Inside a transformer's fuse block, this part carries the live metal and keeps it apart. Measure x from the centre line, y from the core's middle toward the terminals, z from the base beneath.

Brass strips rest at z 7.7. M4 screws at x ±6.5 and ±19.5, y 34.6, reach down to z 2; their 7 x 2.2 mm square nuts see 1.36 N m. Strips take 2 mm rivets at x 0 and ±19.5, y -9.7 and 16.5, and at (6.5, 28). Rivet heads of 3.5 mm hang below them at the screws' x, y -22.8. Tabs, 2.8 x 0.8 mm, pass down at (±19.5, -5.2), (±10.5, -27.3), (-4, -5.2), (4, 23.5).

The base has a 4 mm peg at (0, 0.5) and channels at x ±10.5, 3.6 mm wide and free 6 mm down, between supply and output connectors. The housing is 55 mm wide inside, y -30.5 to 42, with side ledges at y 0.5, z -0.3, in windows 6.9 mm wide just above them and 5.6 mm just below.

Condensation; 2,000 V test; 20,000 yearly.

Condensation makes the path over the plastic matter most, so each conductor lies on raised seats of its own. The seats are 10 mm wide and stand 5.7 mm above a 2 mm plate. Between neighbours at 13 mm pitch the surface path is 5.7 + 3 + 5.7 = 14.4 mm. The tabs come closer, as they pass through the plate beside the seats: from those at x ±10.5 it is 2.7 mm to the next conductor's seat and 5.7 mm up it, 8.4 mm in all. That is the path to judge the plate by. PBT-GF30 is moulded for this, as it takes up little water.

The seats are hollow, with 1.3 mm sides and 2 mm tops for the rivets. They stay solid around the nuts, whose 7.2 mm square pockets stop them turning: 1.36 N m on four corners, each with a 3.5 mm lever, is about 100 N each. The screw holes are blind, with a 1.2 mm floor.

Two barbs snap onto the housing's ledges. A slot behind each leaves a beam 1 mm thick and 44 mm long. Bent in 0.7 mm, it strains 3 x 1 x 0.7/18.7² = 0.6%, taking the barb as rigid.

Ribs 1.4 mm thick dip 4.5 mm into the channels and part supply from output. A 4.2 mm hole fits the peg.

The model, in CadQuery:

```python
"""Carrier plate. Here z = 0 is the underside of the base; the z of the text above starts at BASE_H, 12.5 mm higher."""

import cadquery as cq

DRAFT = 0.5
PLAY = 0.2
SLACK = 0.3
SIDES = (-1, 1)
BLOCK_W = 59
BLOCK_Y = (-32.5, 44)
WALL = 2
PITCH = 13
POLE_X = [PITCH * k for k in (-1.5, -0.5, 0.5, 1.5)]  # terminals H1 X1 X2 H4, contacts A B C D
OUTER_X = POLE_X[::3]
INNER_X = POLE_X[1:3]
FUSE_X = (*OUTER_X, 0)
CEILING = 21
FLOOR = 24.5
BAY_Y = (-17.4, 26)
BACKSTOP_Y = 22
JUMPER_Y = -22.8
PARTITION_T = 1.4
THIN_WALL = 1.2
LATCH_Y, LATCH_Z, WINDOW_W = 0.5, 2.2, (3.7, 8)
BARB = 0.8
LEDGE = 0.6
INSET = WALL + 0.3
BASE_W, BASE_H, PLATE_T = BLOCK_W - 2 * INSET, 12.5, 2
PLATE_Y, PLATE_TOP = (BLOCK_Y[0] + INSET, BLOCK_Y[1] - INSET), BASE_H + PLATE_T
PEG_D = 4
PEDESTAL_W = 10
PEDESTAL_END = 3.3
PEDESTAL_WALL = 1.3
BEAM_T, BEAM_L, KEEPER_H = 1, 44, 4.5
STRIP_T = 0.8
DECK = CEILING - STRIP_T
RIVET_D = 2
RIVET_HEAD = (3.5, 1.2, 0.1)
RETURN_RIVET_Y = 28
BLADE_W = 2.8
BLADE_REACH = 4.5
BLADE_SHIFT = 4
SCREW_Y = 34.6
SCREW_D = 4
NUT_W = 7
NUT_T = 2.2
CLIP_Y = (-9.7, 16.5)
LEADS = {"A": ("Inner primary", POLE_X[0], CLIP_Y[0] + BLADE_REACH),
         "B": ("Outer primary", POLE_X[1] - BLADE_SHIFT, JUMPER_Y - BLADE_REACH),
         "C": ("Inner primary", POLE_X[2] + BLADE_SHIFT, JUMPER_Y - BLADE_REACH),
         "D": ("Outer primary", POLE_X[3], CLIP_Y[0] + BLADE_REACH),
         "XF": ("Secondary", -BLADE_SHIFT, CLIP_Y[0] + BLADE_REACH),
         "X2": ("Secondary", BLADE_SHIFT, RETURN_RIVET_Y - BLADE_REACH)}
CONNECTORS = [(x, y) for _, x, y in LEADS.values()]
CLIP_RIVETS, CONTACT_RIVETS = [(x, y) for y in CLIP_Y for x in FUSE_X], [(x, JUMPER_Y) for x in POLE_X]
RETURN_RIVET = (POLE_X[2], RETURN_RIVET_Y)


def about(middle, length):
    return middle - length / 2, middle + length / 2


def drafted(width, ys, z0, z1, xs=(0,)):
    """Blocks at each x, full size at z0 and drafted toward z1: ribs when added, pockets when subtracted."""
    return (
        cq.Workplane(cq.Plane((0, sum(ys) / 2, z0), (1, 0, 0), (0, 0, z1 - z0)))
        .pushPoints([(x, 0) for x in xs])
        .rect(width, ys[1] - ys[0])
        .extrude(abs(z1 - z0), taper=DRAFT)
    )


def window_width(z):
    """The width of a latch's V-shaped window at a height."""
    return WINDOW_W[0] + (WINDOW_W[1] - WINDOW_W[0]) * (z - LATCH_Z) / (FLOOR - LATCH_Z)


def pedestals(inset, top):
    """Raised seats, none shared by two conductors, for a long creepage path; with an inset its hollow, which ends before the nut."""
    rear = RETURN_RIVET_Y if inset else SCREW_Y + PEDESTAL_W / 2 - PEDESTAL_END
    rows = [(OUTER_X, JUMPER_Y, CLIP_Y[0]), (INNER_X, JUMPER_Y, JUMPER_Y), *[([0], y, y) for y in CLIP_Y],
            (OUTER_X, CLIP_Y[1], rear), (INNER_X, RETURN_RIVET_Y, rear)]
    end = PEDESTAL_END - inset
    return [drafted(PEDESTAL_W - 2 * inset, (y0 - end, y1 + end), BASE_H, top, xs) for xs, y0, y1 in rows]


plate = drafted(BASE_W, PLATE_Y, BASE_H, PLATE_TOP)
for seat in pedestals(0, DECK):
    plate = plate.union(seat)
for hollow in pedestals(PEDESTAL_WALL, DECK - PLATE_T):
    plate = plate.cut(hollow)

# ribs dip into channels B and C, and part the primary connectors from the secondary ones
plate = plate.union(
    drafted(PARTITION_T, (BAY_Y[0], BACKSTOP_Y), BASE_H, BASE_H - KEEPER_H, [LEADS[net][1] for net in "BC"])
)

# barbs that snap into the latch windows; a slot behind each leaves it on a beam that springs inward
root, crest = BASE_W / 2 - PLAY, BLOCK_W / 2 - WALL + LEDGE
barb = (
    cq.Workplane("XZ", origin=(0, LATCH_Y, 0))
    .polyline([(root, BASE_H), (crest, BASE_H), (crest, BASE_H + BARB), (root, PLATE_TOP)])
    .close()
    .extrude((window_width(BASE_H) - PLAY) / 2 + LEDGE, both=True)
)
plate = plate.union(barb).union(barb.mirror("YZ"))

openings = (
    cq.Workplane("XY", origin=(0, 0, BASE_H))
    .pushPoints([(s * (BASE_W / 2 - 1.5 * BEAM_T), LATCH_Y) for s in SIDES])
    .slot2D(BEAM_L, BEAM_T, 90)
    .pushPoints([*CLIP_RIVETS, RETURN_RIVET])
    .circle((RIVET_D + PLAY) / 2)
    .pushPoints(CONTACT_RIVETS)  # the heads locate the strips
    .circle((RIVET_HEAD[0] + PLAY) / 2)
    .pushPoints(CONNECTORS)
    .rect(BLADE_W + 2 * PLAY, STRIP_T + 2 * PLAY)
    .pushPoints([(0, LATCH_Y)])
    .circle((PEG_D + PLAY) / 2)
    .extrude(DECK - BASE_H)
)
plate = plate.cut(openings)

# pockets for the nuts, and blind holes for the screws' tips
plate = plate.cut(drafted(NUT_W + PLAY, about(SCREW_Y, NUT_W + PLAY), DECK, DECK - NUT_T, POLE_X))
screw_holes = (
    cq.Workplane(cq.Plane((0, SCREW_Y, DECK), (1, 0, 0), (0, 0, -1)))
    .pushPoints([(x, 0) for x in POLE_X])
    .circle(SCREW_D / 2 + SLACK)
    .extrude(DECK - BASE_H - THIN_WALL, taper=DRAFT)
)
plate = plate.cut(screw_holes)

result = plate
```
